A toy drone's battery goes in from below, and this door keeps it there. Users open it by hand; it must not open on landing.

Origin: craft centre at the shell seam, y toward the tail, z up. The bay's mouth is at z = −22.2, 31.5 mm wide, from y = −43.2 to 51.9. Its side walls are cut back to z = −15.7 between y = −38 and 45. Its rear wall is cut back to z = −17 between x = ±12.15, and to z = −13.1 where x is 9.45 to 12.15 on either side, so that the knuckles have room and the door can swing back to the craft's belly.

- Hinge axis: y = 50.3, z = −20. Posts have inner faces at x = ±12.4. Each has a 1.2 mm cheek with a slot open downward that ends in a 2.4 mm round, and a 1.8 mm deep cradle behind it.
- Front catch: a 10 mm wide ledge, top at z = −19.5, edge at y = −42, with free height above it to z = −7.
- Pack: 36 g, 30 x 60 mm, underside at z = −20.6, centred on y = 16.5. It gets warm.

No loose pins or springs, and no sliding cores.

Hinge, spring and catch all have to come out of one open-and-shut mould, so the door is a single ABS moulding with a 1.1 mm panel.

At the tail, two fingers 2.4 mm wide and 16 mm long carry 2.2 mm trunnions. Ramps on these spring the fingers inward past the cheeks, and the trunnions snap into the cradles. Outside ribs stiffen the fingers.

At the front, a U-shaped spring with 1.7 mm legs carries two barbs that lie 0.75 mm over the ledge. The U gives a long bending length in a short space. I estimate 4 N on its tab to release it, still to be tested. Ribs 4.4 mm deep stand beside the 4 mm tab, so the ground meets them first.

Side walls fill the cut-backs in the bay's sides. Two low rails support the pack, and seven slots let out its heat. The core reaches between the barbs to form the tab's lip.

The model, in FreeCAD:

```python
"""Battery door."""

import math

import FreeCAD as App
import Part
from FreeCAD import Vector

WALL = 1.0
DRAFT = 1.0
SHUT_OFF = 3  # lean of the faces where a mould's halves shut on each other
RIB = 0.9
PACK, PACK_Y, PACK_Z = (30, 60, 14), 16.5, -20.6
BAY_W = PACK[0] + 1.2
BAY_FRONT = -43
BAY_REAR = 51.7
BAY_MOUTH = -22.2
BAY_DRAFT, BAY_WALL = 0.6, 0.95
DOOR_T = 1.1
KNUCKLE_R = 2.2
DOOR_INNER = BAY_MOUTH + DOOR_T
HINGE_Y = 50.3
HINGE_Z = BAY_MOUTH + KNUCKLE_R
HINGE_POST = 12.4
HINGE_CHEEK = 1.2
TRUNNION_D = 2.2
TRUNNION_GRIP = 0.8
FINGER_W, FINGER_L, FINGER_SLIT, DOOR_TIE = 2.4, 16, 1.2, 3
DOOR_HALF, DOOR_NECK = BAY_W / 2 + BAY_WALL + 0.2, HINGE_POST - 0.4  # half widths, and between the hinge posts
DOOR_SIDE_Z = -15.7
DOOR_SIDES = (BAY_FRONT + 5, HINGE_Y - 5.6)
DOOR_RIB_X, DOOR_RIB, DOOR_RIB_RUN = DOOR_NECK - FINGER_W / 2, (2.2, 3.9), (5, 22, 58)  # its width and depth; where it is full, falls and ends, from the hinge
LEDGE_Y, LEDGE_Z = BAY_FRONT + 1, -19.5
LATCH_W = 10
LATCH_T = 1.7
LATCH_GAP = 1.1
LATCH_TOP = -10
BARB = 0.9
LATCH_FACE = LEDGE_Y + 0.15
LATCH_ROOT = LATCH_FACE + 2 * LATCH_T + 2.4
LATCH_MIDDLE = LATCH_ROOT - 0.2 - LATCH_T - LATCH_GAP / 2
TAB_Z, TAB_LIP, TAB_GUARD = BAY_MOUTH - 4, (5, 0.8, 1), (8.5, 4.4, 16)  # the lip's width, reach and height; place, depth and length of the ribs that guard the tab


def slope(degrees):
    return math.tan(math.radians(degrees))


def polygon(points):
    """A closed wire through these points."""
    return Part.makePolygon(points + points[:1])


def side_prism(x0, x1, outline):
    """A prism from x0 to x1 of this (y, z) outline."""
    return Part.Face(polygon([Vector(x0, y, z) for y, z in outline])).extrude(Vector(x1 - x0, 0, 0))


def mirrored(shape):
    return shape.mirror(Vector(0, 0, 0), Vector(1, 0, 0))


def wedge(x0, x1, y0, y1, z0, z1, draft=DRAFT):
    """A rib or pocket of this plan at z0, that widens by its draft toward z1."""
    grown = abs(z1 - z0) * slope(draft)
    return Part.makeLoft([polygon([Vector(x0 - g, y0 - g, z), Vector(x1 + g, y0 - g, z), Vector(x1 + g, y1 + g, z), Vector(x0 - g, y1 + g, z)]) for z, g in ((z0, 0), (z1, grown))], True, True)


def door_rib(x, width, outline):
    """A rib on the door's outside: (y, depth) along its edge."""
    rib = side_prism(-DOOR_HALF, DOOR_HALF, [(y, BAY_MOUTH - depth) for y, depth in outline])
    return rib.common(wedge(x - width / 2, x + width / 2, BAY_FRONT, BAY_REAR, BAY_MOUTH - max(depth for _, depth in outline), BAY_MOUTH))


def lip_way(z):
    """The room over the tab's lip, which widens up to z and passes between the barbs."""
    return wedge(-TAB_LIP[0] / 2, TAB_LIP[0] / 2, BAY_FRONT - 2, LATCH_FACE + 0.5, TAB_Z, z, SHUT_OFF)


def door_latch():
    """A U-shaped spring; its free leg has a barb at each side, and ends in a tab whose lip a fingertip hooks under."""
    back, fore = (LATCH_MIDDLE + way * (LATCH_GAP / 2 + LATCH_T) for way in (1, -1))
    face, catch, ramp, (lip_w, lip, lip_h) = LATCH_FACE, LEDGE_Z + 0.15, LEDGE_Z + 2.6, TAB_LIP

    def points(*outline):
        return [Vector(-LATCH_W, y, z) for y, z in outline]

    edges = Part.makePolygon(points((back, LATCH_TOP), (LATCH_ROOT + 0.1, DOOR_INNER), (LATCH_ROOT + 0.1, BAY_MOUTH), (LATCH_ROOT + 0.1 - LATCH_T, BAY_MOUTH), (back - LATCH_T, LATCH_TOP))).Edges
    edges.append(Part.Arc(*points((back - LATCH_T, LATCH_TOP), (LATCH_MIDDLE, LATCH_TOP + LATCH_GAP / 2), (fore + LATCH_T, LATCH_TOP))).toShape())
    edges += Part.makePolygon(points((fore + LATCH_T, LATCH_TOP), (face + LATCH_T + 0.15, LEDGE_Z), (face + LATCH_T + 0.05, TAB_Z), (face + 0.1, TAB_Z), (face, catch), (face + 0.25, ramp), (fore, LATCH_TOP))).Edges
    edges.append(Part.Arc(*points((fore, LATCH_TOP), (LATCH_MIDDLE, LATCH_TOP + LATCH_GAP / 2 + LATCH_T), (back, LATCH_TOP))).toShape())
    latch = Part.Face(Part.Wire(edges)).extrude(Vector(2 * LATCH_W, 0, 0))

    for way in (1, -1):
        x = way * (lip_w / 2 + (catch - TAB_Z) * slope(SHUT_OFF) + 0.1)
        latch = latch.fuse(side_prism(x, x + way * LATCH_W / 2, [(face, catch), (face + 0.25, ramp), (face - BARB, catch + 0.45), (face - BARB, catch)]))
    hook = side_prism(-LATCH_W / 2, LATCH_W / 2, [(face - lip, TAB_Z), (face + 0.5, TAB_Z), (face + 0.5, catch), (face, catch), (face - 0.07, TAB_Z + lip_h), (face - lip, TAB_Z + lip_h)])
    latch = latch.fuse(hook.common(lip_way(ramp))).removeSplitter()
    return latch.common(wedge(-LATCH_W / 2 + 0.15, LATCH_W / 2 - 0.15, BAY_FRONT - 1, 0, LATCH_TOP + 3, TAB_Z, 0.6))


half, front, finger, tip = BAY_W / 2 - 0.1, BAY_FRONT + 0.1, DOOR_NECK - FINGER_W, HINGE_POST + HINGE_CHEEK + TRUNNION_GRIP
root, (guard_x, guard_depth, guard_l) = HINGE_Y - FINGER_L, TAB_GUARD

outline = [(0, LATCH_ROOT), (LATCH_W / 2 + 1, LATCH_ROOT), (LATCH_W / 2 + 1, front), (half, front), (half, DOOR_SIDES[0]), (DOOR_HALF, DOOR_SIDES[0]), (DOOR_HALF, DOOR_SIDES[1]),
           (DOOR_NECK + FINGER_SLIT, DOOR_SIDES[1]), (DOOR_NECK + FINGER_SLIT, root), (DOOR_NECK, root), (DOOR_NECK, HINGE_Y), (finger, HINGE_Y), (finger, root),
           (finger - FINGER_SLIT, root), (finger - FINGER_SLIT, HINGE_Y - 1), (0, HINGE_Y - 1)]
panel = Part.Face(polygon([Vector(x, y, BAY_MOUTH) for x, y in outline])).extrude(Vector(0, 0, DOOR_T))
corners = [e for e in panel.Edges if abs(e.CenterOfMass.y - root) < 1e-4 and e.BoundBox.ZLength > DOOR_T / 2]
panel = panel.makeFillet(FINGER_SLIT / 2 - 0.05, corners)
panel = panel.fuse(mirrored(panel)).removeSplitter()

# cooling slots
slot_r = 2.2 / 2
slot_x = 14 / 2 - slot_r
slot_z = BAY_MOUTH - 1
slot = Part.Face(Part.Wire([
    Part.makeLine(Vector(-slot_x, -slot_r, slot_z), Vector(slot_x, -slot_r, slot_z)),
    Part.Arc(Vector(slot_x, -slot_r, slot_z), Vector(slot_x + slot_r, 0, slot_z), Vector(slot_x, slot_r, slot_z)).toShape(),
    Part.makeLine(Vector(slot_x, slot_r, slot_z), Vector(-slot_x, slot_r, slot_z)),
    Part.Arc(Vector(-slot_x, slot_r, slot_z), Vector(-slot_x - slot_r, 0, slot_z), Vector(-slot_x, -slot_r, slot_z)).toShape(),
])).extrude(Vector(0, 0, DOOR_T + 2))
for i in range(-3, 4):
    panel = panel.cut(slot.translated(Vector(0, 7 * i, 0)))

# side walls, and rails that carry the pack
parts = []
for x in (DOOR_HALF - DOOR_T / 2, DOOR_T / 2 - DOOR_HALF):
    parts.append(wedge(x - DOOR_T / 2, x + DOOR_T / 2, DOOR_SIDES[0], DOOR_SIDES[1], DOOR_INNER, DOOR_SIDE_Z, -BAY_DRAFT))
for x in (10, -10):
    parts.append(Part.makeBox(RIB, root - 1 - (PACK_Y - PACK[1] / 2 + 3), PACK_Z - DOOR_INNER, Vector(x - RIB / 2, PACK_Y - PACK[1] / 2 + 3, DOOR_INNER)))

for way in (1, -1):
    # a rib that stiffens the finger and meets the belly when the door is swung right back, and one that guards the tab
    parts.append(door_rib(way * DOOR_RIB_X, DOOR_RIB[0], [(HINGE_Y - y, depth) for y, depth in zip((0, *DOOR_RIB_RUN), (0, DOOR_RIB[1], DOOR_RIB[1], 0))][::-1]))
    parts.append(door_rib(way * guard_x, WALL, [(front, 0), (front + 0.3, guard_depth), (LATCH_ROOT - 2, guard_depth), (front + guard_l, 0)]))
# a cross rib ties the fingers' ribs at their root
parts.append(wedge(-DOOR_RIB_X, DOOR_RIB_X, root - 2 * WALL, root - WALL, BAY_MOUTH - DOOR_TIE, BAY_MOUTH))

# knuckles, and trunnions with a ramp that springs the fingers in
low = Vector(finger, HINGE_Y, HINGE_Z - KNUCKLE_R)
corner = Vector(finger, HINGE_Y - KNUCKLE_R, HINGE_Z - KNUCKLE_R)
side = Vector(finger, HINGE_Y - KNUCKLE_R, HINGE_Z)
over = Vector(finger, HINGE_Y + KNUCKLE_R * math.sqrt(0.5), HINGE_Z + KNUCKLE_R * math.sqrt(0.5))
knuckle = Part.Face(Part.Wire([Part.makeLine(low, corner), Part.makeLine(corner, side), Part.Arc(side, over, low).toShape()])).extrude(Vector(FINGER_W, 0, 0))
trunnion = Part.makeCylinder(TRUNNION_D / 2, tip - DOOR_NECK, Vector(DOOR_NECK, HINGE_Y, HINGE_Z), Vector(1, 0, 0))
run, rise = TRUNNION_GRIP + 0.2, TRUNNION_D / 2
ramp = Part.Face(polygon([Vector(x, HINGE_Y - TRUNNION_D, z) for x, z in (
    (tip + run, HINGE_Z - rise), (tip + run, HINGE_Z + 2 * rise), (tip - 2 * run, HINGE_Z + 2 * rise))])).extrude(Vector(0, 2 * TRUNNION_D, 0))
knuckle = knuckle.fuse(trunnion.cut(ramp))
parts += [knuckle, mirrored(knuckle)]

parts.append(door_latch())
door = panel.multiFuse(parts).removeSplitter()

result = door
Part.show(result)
```
